The spray boom of a drone is a tube that carries the liquid itself. Its outer end must be closed for good.
- Tube: aluminium 6061, 14 mm outside, 11 mm bore, cut square.
- The last nozzle draws through a 4 mm hole in the tube's wall, centred 10 mm from the end. It must stay open.
- Pressure: 3 bar, on and off all day.
- The end is the first thing to strike a post or a hand, so no sharp edges.
- Crop chemicals inside and out.
- 400 a year.

At 3 bar the liquid pushes on the 95 mm2 bore with only 29 N, so a bonded plug will do and no thread is needed. I turn it from 6061-T6 bar, the tube's own alloy, which avoids a galvanic pair in the wet joint.

The nozzle's hole begins 8 mm from the tube's end. The plug reaches in 7 mm and leaves it clear by 1 mm. Its spigot is 10.7 mm across, so adhesive fills 0.15 mm all round. Over about 218 mm2 of bond, 29 N is 0.13 MPa.

A 14 mm head, 2 mm thick, stops the plug at the right depth and covers the tube's cut edge. Its rim is chamfered by 0.5 mm for hands, and the spigot's end likewise to enter the bore.

The model, in CadQuery:

```python
"""Boom plug."""

import cadquery as cq

BORE_GLUE = 0.3
BOOM_D = 14
BOOM_WALL = 1.5
PLUG_L = 7

PLUG_R = (BOOM_D - 2 * BOOM_WALL - BORE_GLUE) / 2
PLUG_SECTION = [(0, -PLUG_L), (PLUG_R - 0.5, -PLUG_L), (PLUG_R, 0.5 - PLUG_L), (PLUG_R, 0), (BOOM_D / 2, 0), (BOOM_D / 2, 1.5), (BOOM_D / 2 - 0.5, 2), (0, 2)]

result = cq.Workplane("XZ").polyline(PLUG_SECTION).close().revolve(360, (0, 0), (0, 1))
```
